- Holds a drone's folding arm up while it stands on the ground. It must snap shut by itself as the arm is raised, and open under a thumb.
- Datum: its pivot, a 4 mm pin; x towards the rotor, z up.
- Catch pin: 4 mm, at x 20, z 0 when shut. It arrives from the rotor's side, on a 57.6 mm arc about the arm's fold pin at x 12, z -57, and rises less than 2 mm over the last 8.
- It moves between two lugs 5.2 mm apart, over a flat at z -5.5, which has to stop it both shut and at 18° open.
- A coil spring, 7 mm outside and 5.6 mm inside, pushes up at x -16. Its top is at z 6 when shut.
- Pull between the pins: 60 N from the arm's weight, a few times that at touchdown. Flight loads don't reach it.
- Mud and spray.
- 1,200 a year.

The whole job lies in one outline, so it is laser-cut from 4.76 mm plate, which leaves 0.44 mm in all between the lugs. Only the pivot is drilled, at 4.2 mm. The 60 N pull makes under 10 MPa in the 8.5 mm neck above the catch pin. I choose 7075-T6 because its nose rubs on a pin at every closing and it is harder than 6061.

The nose has a sloping underside: the pin comes in almost level and wedges it up, then it drops behind with 0.3 mm of play. A small foot at x 8 to 11 stands on the flat when shut, so the nose waits at the right height with no arm there. The tail reaches back 27 mm for the thumb, and its underside is cut so that its end meets the flat at 18 degrees. A 2.6 mm tang in a notch under the tail sits inside the spring and keeps it from walking out.

The part in CadQuery (millimetres):

```python
"""Latch hook. Its origin is its pivot; y here is the brief's z, up, and z runs through the plate. Its foot stands on the flat under it, so that the nose's ramp meets the catch pin as the arm comes up; a tang keeps the spring under the tail."""

import math
import cadquery as cq

PAD_Z = 22.5
LATCH_X, CATCH_X, LATCH_Z, LATCH_PIN_D, LATCH_PLAY = -12, 8, 28, 4, 0.3
HOOK_T = 4.76
HOOK_TAIL = 27
HOOK_LIFT = 18
SPRING_X = -28
SPRING_D = 7
SPRING_L = 13
SPRING_SEAT = 1.5
SPRING_Z = PAD_Z - SPRING_SEAT


def outline(points, thickness):
    """A plate through corners (u, v), or (u, v, radius) where one is rounded."""
    plate = cq.Workplane("XY").polyline([p[:2] for p in points]).close().extrude(thickness)
    for u, v, radius in (p for p in points if len(p) > 2):
        plate = plate.edges(cq.selectors.NearestToPointSelector((u, v, thickness / 2))).fillet(radius)
    return plate


HOOK_HOLE, TANG = 4.2, 2.6

lift, back, foot = math.radians(HOOK_LIFT), LATCH_PIN_D / 2, PAD_Z - LATCH_Z
heel = (foot + HOOK_TAIL * math.sin(lift)) / math.cos(lift)
seat_z, throat = SPRING_Z + SPRING_L - LATCH_Z, CATCH_X - LATCH_X + LATCH_PIN_D / 2 + LATCH_PLAY

hook = outline([(-HOOK_TAIL, 12, 2), (-HOOK_TAIL, heel), (-7, heel, 2), (-4, -4.5, 3.5), (6, -4.5), (8, foot), (11, foot), (13, back, 3), (throat, back), (throat, -3.5),
                (throat + 1.5, -3.5), (throat + 8, 5, 1), (throat + 8, 11, 3), (-8, 10, 20)], HOOK_T)

spring_seat = cq.Workplane("XY").center(SPRING_X - LATCH_X, seat_z / 2).rect(SPRING_D + 3, seat_z).extrude(HOOK_T)
tang = cq.Workplane("XY").center(SPRING_X - LATCH_X, seat_z - TANG / 2).rect(TANG, TANG).extrude(HOOK_T)
pivot = cq.Workplane("XY").circle(HOOK_HOLE / 2).extrude(HOOK_T)

result = hook.cut(spring_seat).union(tang).cut(pivot)
```
